- Covers the elbow motor of a painting robot and keeps its room full of clean air.
- Datum: the motor's axis and the flat aluminium cheek on which the motor stands.
- Cheek: its edge is 128 from the axis at the nearest, with eight M5 × 16 screws on Ø222, the first at 22.5°. A soft seal 1.7 thick when squeezed goes between.
- Motor: 168 long, within Ø167. Its plugs reach radius 79.
- A relief valve, Ø22 and 22 high, stands on the cheek 83 from the axis.
- Leads need about 45 mm behind the motor for a loop, so that the can may be drawn off.
- A hose elbow enters the far end on the axis: M32 × 1.5, 10 mm of thread, with a 5 mm nut inside.
- Loads: 2 mbar inside, and the hose's pull as the arm swings.
- Paint and washing, IP65. 40 a year.

The valve fixes the diameter. Its outer edge lies at 83 + 11 = 94 mm, and a Ø194 bore leaves it 3. The leads fix the length: the closed end lies 217 mm from the cheek inside, which leaves 49 behind the motor.

This deep round shape is spun from 3 mm 5052-H32 sheet, in two stages because it is deeper than it is wide. The sheet is annealed before the first stage and again between the two, as H32 would crack at this depth. A former is cheap enough for 40 a year, and there is no seam to leak. Inner bends have a radius of 5 mm, which this soft alloy takes without cracking.

The rim is Ø238. It puts 8 mm of metal outside the screw circle and stays within the cheek. Its eight holes are Ø5.5.

A Ø32.5 hole in the end takes the hose elbow. Through the 3 mm wall and the 5 mm nut, 2 mm of thread is left over.

The model, in build123d:

```python
"""Elbow can. The motor's axis is y, and the cheek's face lies at y = 110; the can stands from there toward +y."""

import math
from dataclasses import dataclass, replace
from build123d import *

X, Y, Z = Vector(1, 0, 0), Vector(0, 1, 0), Vector(0, 0, 1)
METRIC = {3: (0.5, 3.4, 5.5, 6.5, 2.5), 4: (0.7, 4.5, 7, 8, 3), 5: (0.8, 5.5, 8.5, 10, 4), 6: (1, 6.6, 10, 11, 5),
          8: (1.25, 9, 13, 15, 6), 10: (1.5, 11, 16, 18, 8), 12: (1.75, 13.5, 18, 20, 10)}
DRILL_POINT = math.tan(math.radians(31))  # height of a 118 degree point for each mm of radius


@dataclass(frozen=True)
class Bore:
    """A drilled hole that starts at a point and runs along way; tapped if it has a thread, blind if it has a point."""
    at: Vector
    way: Vector
    d: float
    depth: float
    blind: bool = False
    thread: float = 0
    pitch: float = 0
    thread_depth: float = 0
    sink: float = 0  # counterbore
    sink_depth: float = 0
    cone: float = 0  # countersink
    reamed: bool = False

    def solid(self, lead=0):
        mouth = self.cone or self.sink or self.thread or self.d
        step = self.sink_depth or self.thread_depth
        side = [(-lead, 0), (-lead, mouth / 2)]
        if self.cone:
            side += [(0, mouth / 2)] * bool(lead) + [((mouth - self.d) / 2, self.d / 2)]
        elif 0 < step < self.depth:
            side += [(step, mouth / 2), (step, self.d / 2)]
        r = side[-1][1]
        side += [(self.depth, r), (self.depth + self.blind * r * DRILL_POINT, 0)]
        shape = Solid.revolve(Face(Wire.make_polygon([(r, 0, t) for t, r in side])), 360, Axis.Z)
        return Plane(self.at, z_dir=self.way).location * shape


def tapped(at, way, m, depth, through=False, pitch=None):
    pitch = pitch or METRIC[m][0]
    core = round(m - pitch + 0.01, 1)
    return Bore(Vector(at), way, core, depth + (0 if through else round(3 * pitch)), not through, m, pitch, depth)


@dataclass(frozen=True)
class Bolts:
    """Screws M m x length that cross a joint face at spots, along way.

    grip: from the head to that face; sunk: how deep the head's seat lies; washer: bore, outside and thickness of the one under the head.
    """
    m: int
    length: int
    spots: list
    way: Vector
    grip: float
    sunk: float = 0
    washer: tuple = ()

    def clear(self, gap=0):
        """The holes of the clamped piece, which ends gap short of the joint face."""
        d, through = METRIC[self.m][1], self.grip + self.sunk
        sink, depth = (self.washer[1] + 1, self.sunk + self.washer[2]) if self.washer else (METRIC[self.m][3], self.sunk)
        counterbore = {"sink": sink, "sink_depth": depth} if self.sunk else {}
        return [Bore(Vector(p) - self.way * through, self.way, d, through - gap, **counterbore) for p in self.spots]

    def tapped(self, through=0):
        depth = through or math.ceil(self.length - self.grip + 1.5 * METRIC[self.m][0])
        return [tapped(p, self.way, self.m, depth, bool(through)) for p in self.spots]

    def seats(self):
        return [Plane(Vector(p) - self.way * self.grip, z_dir=-self.way).location for p in self.spots]

    def on(self, plane):
        """The same screws where the piece that they hold stands on plane."""
        return replace(self, spots=[plane.from_local_coords(Vector(p)) for p in self.spots], way=plane.from_local_coords(self.way) - plane.origin)

    def repeated(self, shifts):
        return replace(self, spots=[Vector(s) + p for s in shifts for p in self.spots])


def polar(axis, r, angle, station):
    """A point at radius r about axis; about Y, angles run from x toward z."""
    u, v = (X, Y) if axis is Z else (X, Z) if axis is Y else (Y, Z)
    return axis * station + u * r * math.cos(math.radians(angle)) + v * r * math.sin(math.radians(angle))


def circle_of(axis, d, count, station, first=0):
    return [polar(axis, d / 2, first + 360 * k / count, station) for k in range(count)]


def drill(holes, lead=0):
    """Cuts holes in the part that is being built; lead: how far before its start a hole on a curved face is cleared."""
    add([hole.solid(lead) for hole in holes], mode=Mode.SUBTRACT)


@dataclass(frozen=True)
class Strip:
    """A bent plate seen along its bends: one face follows path, and the metal lies to its left (to its right if t < 0)."""
    path: list
    t: float
    radius: float

    def headings(self):
        return [(Vector(b) - Vector(a)).normalized() for a, b in zip(self.path, self.path[1:])]

    def turns(self):
        ways = self.headings()
        return [math.degrees(math.atan2(a.cross(b).Z, a.dot(b))) for a, b in zip(ways, ways[1:])]

    def other_face(self):
        lefts = [Z.cross(way) for way in self.headings()]
        mitres = [lefts[0], *((a + b) / (1 + a.dot(b)) for a, b in zip(lefts, lefts[1:])), lefts[-1]]
        return [Vector(p) + m * self.t for p, m in zip(self.path, mitres)]

    def section(self):
        other = self.other_face()
        with BuildSketch() as section:
            with BuildLine():
                Polyline(*self.path, *other[::-1], close=True)
            make_face()
            for corner, opposite, turn in zip(self.path[1:], other[1:], self.turns()):
                outer, inner = (corner, opposite) if turn * self.t > 0 else (opposite, corner)
                fillet(section.vertices().sort_by_distance(outer)[0], self.radius + abs(self.t))
                fillet(section.vertices().sort_by_distance(inner)[0], self.radius)
        return section.sketch.face()


SEALED = 1.7
CAN_T = 3
HEAD_HALF = 80
CHEEK_T = 30
CHEEK_OUT = HEAD_HALF + CHEEK_T
ELBOW_CAN_D, ELBOW_CAN_END, ELBOW_CAN_RIM, ELBOW_CAN_PORT = 200, 330, 238, 32.5
ELBOW_CAN = Strip([(ELBOW_CAN_PORT / 2, ELBOW_CAN_END), (ELBOW_CAN_D / 2, ELBOW_CAN_END), (ELBOW_CAN_D / 2, CHEEK_OUT + SEALED + CAN_T), (ELBOW_CAN_RIM / 2, CHEEK_OUT + SEALED + CAN_T)], -CAN_T, 5)
ELBOW_CAN_BOLTS = Bolts(5, 16, circle_of(Y, 222, 8, CHEEK_OUT, 22.5), -Y, CAN_T + SEALED)


def mouth(hole, toward=None):
    """Stands a part on the mouth of the hole that it is screwed into."""
    return Plane(hole.at, x_dir=toward, z_dir=-hole.way).location


wall = ELBOW_CAN
bolts = ELBOW_CAN_BOLTS

with BuildPart() as can:
    revolve(wall.section(), Axis.Y)
    drill(bolts.clear(SEALED))

result = can.part
```
